Anything that trips this three-pole breaker turns one bar, which then frees a latch. x is from the centre; y (up the breaker) and z (forward) are from the bar's axis.

- Bearings: open channels 4.7 mm wide, at x ±2.3 to 5.3 and ±46.3 to 49.3. They open forward; the breaker's cover keeps the shaft in, at x ±46.5 to 50.5 and x -28 to -13.
- Latch: 2 mm thick at x 0, its edge at y 7.5, z 0 to 3, pressing toward the axis.
- Button: x -42.6, y 16, presses back from z 1 by 3.5 mm.
- Pistons: x -36, -10 and 36, y -8, pushing forward from z -1.1 with 11 N each.
- Push rod: x 15 to 21, z 8.5 upward, pushing toward +y from y -2.1 by 3 mm, with 25 N at first.
- Return spring: x -42.6, y 9, pushing forward with 1.3 N.
- Accessories press back at x ±30 to 35.
- A surface at z -3.5 can stop the bar; under the button, at x -46 to -39.2 and y 3 to 17.8, it is sunk to z -6.5. About 16° of swing is wanted.

It must insulate between poles. 60,000 a year.

One insulating piece with many small levers is a job for injection moulding, here in glass-filled flame-retarded PBT. The shaft is 4.5 mm thick and 99 mm long.

The latch is held by a nose 7.5 mm long that overlaps it by 1 mm. The latch's push passes within 1 mm of the axis, so it hardly turns the bar. The nose sits between the two inner bearings, which take the load without bending the shaft. It lets go after about 8°, half the swing.

Every input turns the bar the same way. The button's paddle and the accessories' paddles are on the nose's side and are pushed back; the piston arms are opposite and are pushed forward. An ear standing 10.5 mm high meets the push rod. The accessory paddles are 9.2 mm long and land on the surface behind at 16°, so they are also the stop.

The paddles and arms are 2 mm thick and centred on the axis, where the mould can part. A small peg locates the return spring.

The model, in CadQuery:

```python
"""Trip bar, drawn in the breaker's coordinates: its axis lies at y -31, z 60.5."""

import cadquery as cq

DRAFT = 0.5
SIDES = (-1, 1)
BUTTON_AT = (-42.6, -15)
TRIP_BAR = (-31, 60.5)
LATCH_BITE = 1
BAR_SEAT = (-22, 50.5)
BAR_D = 4.5
BAR_X = 49.5
PADDLE_X = (30, 35)
PISTONS = [(x, -39) for x in (-36, -10, 36)]
ACTUATOR = (23, -55.8, 68)


def block(x0, x1, y0, y1, z0, z1, taper=0):
    return (
        cq.Workplane("XY", origin=((x0 + x1) / 2, (y0 + y1) / 2, z0))
        .rect(abs(x1 - x0), abs(y1 - y0))
        .extrude(z1 - z0, taper=taper)
    )


y, z = TRIP_BAR

bar = (
    cq.Workplane(cq.Plane(origin=(-BAR_X, y, z), xDir=(0, 0, -1), normal=(1, 0, 0)))
    .circle(BAR_D / 2)
    .extrude(2 * BAR_X)
)

# nose that holds the latch
nose = (
    cq.Workplane("YZ", origin=(-2, 0, 0))
    .polyline([(y, z - 2), (y + 7.2, z - 1.6), (y + 7.5, z), (y + 7.42, z + LATCH_BITE), (y + 3, z), (y, z)])
    .close()
    .extrude(4)
)
bar = bar.union(nose)

bar = bar.union(block(BUTTON_AT[0] - 3, BUTTON_AT[0] + 3, y, BUTTON_AT[1] + 1.2, z - 1, z + 1))
bar = bar.union(
    cq.Workplane("XY", origin=(BUTTON_AT[0], BAR_SEAT[0], z - 2.5)).circle(2.4 / 2).extrude(1.5)
)
bar = bar.union(
    block(ACTUATOR[0] - 8.2, ACTUATOR[0] - 5.2, y - 1.45, y + 1.3, z, ACTUATOR[2] + 3, taper=DRAFT)
)
for x, end in PISTONS:
    bar = bar.union(block(x - 2, x + 2, end - 2, y, z - 1, z + 1))
for s in SIDES:  # paddles for accessory releases; they also stop the bar on the surface behind it
    bar = bar.union(block(s * PADDLE_X[0], s * PADDLE_X[1], y, y + 9.2, z - 1, z + 1))

result = bar
```
